- Hand-changed holder for one corona needle, which also blows air past it. Six a bar: 30,000 a year.
- Datum: the bar's underside on the needle's axis, up positive.
- Socket: 11 mm bore up to 4.8; above it an 8 mm keyhole with 4 mm slots, 11 mm across; locking face at 6.5 with 0.5 mm ramps. Enter, push, turn 90°.
- Seal: O-ring 8.5 × 1.5 mm, centred at 2.
- Needle: 1 mm, tip at −4, held by a metal sleeve from above. Sleeve: 3.05 mm knurled shank, 7 mm long with its nose, and a 5.2 mm shoulder that seats at 8.3.
- Contact spring on the sleeve: 15 N down, 19 N while pushed.
- Air from above, 0.6 MPa proof; about 17 l/min at 0.5 MPa.
- ±5.5 kV, corona and ozone; fingers must not reach the tip, a swab must.

Corona, ozone and a steady pull on small lugs call for a stiff, insulating plastic: PBT-GF30 V0, injection moulded. At proof pressure air and spring pull with 57 + 15 = 72 N; each lug, 3.6 × 1.8 mm at its root, sees under 6 MPa in shear.

The cup is 17.5 mm across with four ribs to 21 mm for the fingers. Its inner rim stands 2.5 mm below the tip round a 6 mm well, which guards the point but lets a swab in. Two pits show when it is locked.

Air enters under the sleeve's shoulder, runs down both sides of the shank and leaves by two 0.4 mm flutes along the needle. Their 0.30 mm² sets the flow and sweeps the tip.

The O-ring's groove is 8.6 mm across. Groove and lugs are formed by two slides, and the part is tumbled so that no flash crosses the groove.

CAD program (CadQuery, mm):

```python
"""Cartridge. Z points up the needle's axis from the cup's lower rim, 6.5 mm below the bar's underside."""

import math

import cadquery as cq

BOTTOM = 6.5
PLAY = 0.2
CUP_D, CUP_H, RIBS, RIB_D, RIB_W = 17.5, 5.8, 4, 21, 4  # all six lock with their ribs square to the bar
DECK_Z, WELL_D, JET_D, JET_L = 4, 6, 0.4, 1.5
SEAL_D, GLAND_D, GLAND_Z, GLAND_W = 11, 8.6, 8.5, 2  # for an O-ring 8.5 x 1.5
NECK_D = 7.6
LUG_W = 3.6
LUG_H = 1.8
LEAD_IN = 0.5
CHANNEL_L, CHANNEL_W, INLET_H = 5.2, 1.4, 1
SOCKET_H = 6.5
LUG_Z = BOTTOM + SOCKET_H
NECK_TOP = LUG_Z + LUG_H
NEEDLE_D = 1
JET_Y = (NEEDLE_D + JET_D) / 2
HOLDER_D = 3


def turned(*points):
    """A solid of revolution about Z from (radius, z) corners."""
    return cq.Workplane("XZ").polyline(points).close().revolve(360, (0, 0, 0), (0, 1, 0))


def cup_outline(z):
    """The ribbed outline of the cup at height z, drafted by 1 degree from its top."""
    inset = (CUP_H - z) * math.tan(math.radians(1))
    radius, tip, side, corner = CUP_D / 2 - inset, RIB_D / 2 - inset, RIB_W / 2 - inset, 1 - inset
    foot = math.sqrt(radius**2 - side**2)
    bend = corner * (1 - math.sqrt(0.5))

    def at(rib, x, y):
        a = 2 * math.pi * rib / RIBS
        return x * math.cos(a) - y * math.sin(a), x * math.sin(a) + y * math.cos(a)

    outline = cq.Workplane("XY", origin=(0, 0, z)).moveTo(*at(0, foot, -side))
    for i in range(RIBS):
        outline = (
            outline.lineTo(*at(i, tip - corner, -side))
            .threePointArc(at(i, tip - bend, bend - side), at(i, tip, corner - side))
            .lineTo(*at(i, tip, side - corner))
            .threePointArc(at(i, tip - bend, side - bend), at(i, tip - corner, side))
            .lineTo(*at(i, foot, side))
            .threePointArc(at(i + 0.5, radius, 0), at((i + 1) % RIBS, foot, -side))
        )
    return outline.close().val()


def bayonet_lugs():
    """Both lugs as one bar, chamfered on top to find the keyhole."""
    plane = cq.Workplane("XY", origin=(0, 0, LUG_Z))
    bar = plane.rect(SEAL_D, LUG_W).extrude(LUG_H)
    disc = cq.Workplane("XY", origin=(0, 0, LUG_Z)).circle(SEAL_D / 2 - PLAY).extrude(LUG_H)
    return bar.intersect(disc).faces(">Z").edges().chamfer(LEAD_IN)


land, root, low, high = SEAL_D / 2 - 0.15, GLAND_D / 2, GLAND_Z - GLAND_W / 2, GLAND_Z + GLAND_W / 2

cartridge = cq.Workplane(obj=cq.Solid.makeLoft([cup_outline(CUP_H), cup_outline(0)], True))
cartridge = cartridge.faces("<Z").edges().fillet(0.4)

# index pits, which lie along the bar when it is locked
pit = cq.Solid.makeCone(0.9, 0.6, 0.5)
for x in (-CUP_D / 2, CUP_D / 2):
    cartridge = cartridge.cut(cq.Workplane(obj=pit.translate(cq.Vector(x, 0, 0))))

# Cup, and the rim that guards the tip
cup = turned((4.2, 0), (6.9, 0), (6.8, DECK_Z), (4.3, DECK_Z)).faces(">Z").edges().fillet(0.4)
well = turned((0, 0), (WELL_D / 2, 0), (WELL_D / 2 - 0.5, CUP_H), (0, CUP_H))
cartridge = cartridge.cut(cup).cut(well)

# Stem with O-ring groove and bayonet lugs
stem = turned((0, CUP_H), (land, CUP_H), (land, low), (root, low), (root, high), (land, high), (land, high + 1),
              (NECK_D / 2, high + 1), (NECK_D / 2, NECK_TOP), (0, NECK_TOP))
cartridge = cartridge.union(stem).union(bayonet_lugs())

# Air passes under the sleeve's shoulder, down both sides of its seat, and out by two flutes along the needle
inlet = cq.Workplane("XY", origin=(0, 0, NECK_TOP - INLET_H)).box(
    CHANNEL_W, NECK_D, INLET_H, centered=(True, True, False)
)
channel = (
    cq.Workplane("XY", origin=(0, 0, NECK_TOP - INLET_H))
    .placeSketch(cq.Sketch().rect(CHANNEL_W, CHANNEL_L).vertices().fillet(0.5))
    .extrude(CUP_H + JET_L + INLET_H - NECK_TOP, taper=0.6)
)
holder = cq.Workplane("XY", origin=(0, 0, CUP_H + JET_L)).circle(HOLDER_D / 2).extrude(NECK_TOP)
needle = cq.Workplane("XY", origin=(0, 0, CUP_H)).circle(NEEDLE_D / 2).extrude(JET_L)
flutes = cq.Workplane("XY", origin=(0, 0, CUP_H)).slot2D(2 * JET_Y + JET_D, JET_D, 90).extrude(JET_L)
cartridge = cartridge.cut(inlet).cut(channel).cut(holder).cut(needle.union(flutes))

result = cartridge
```
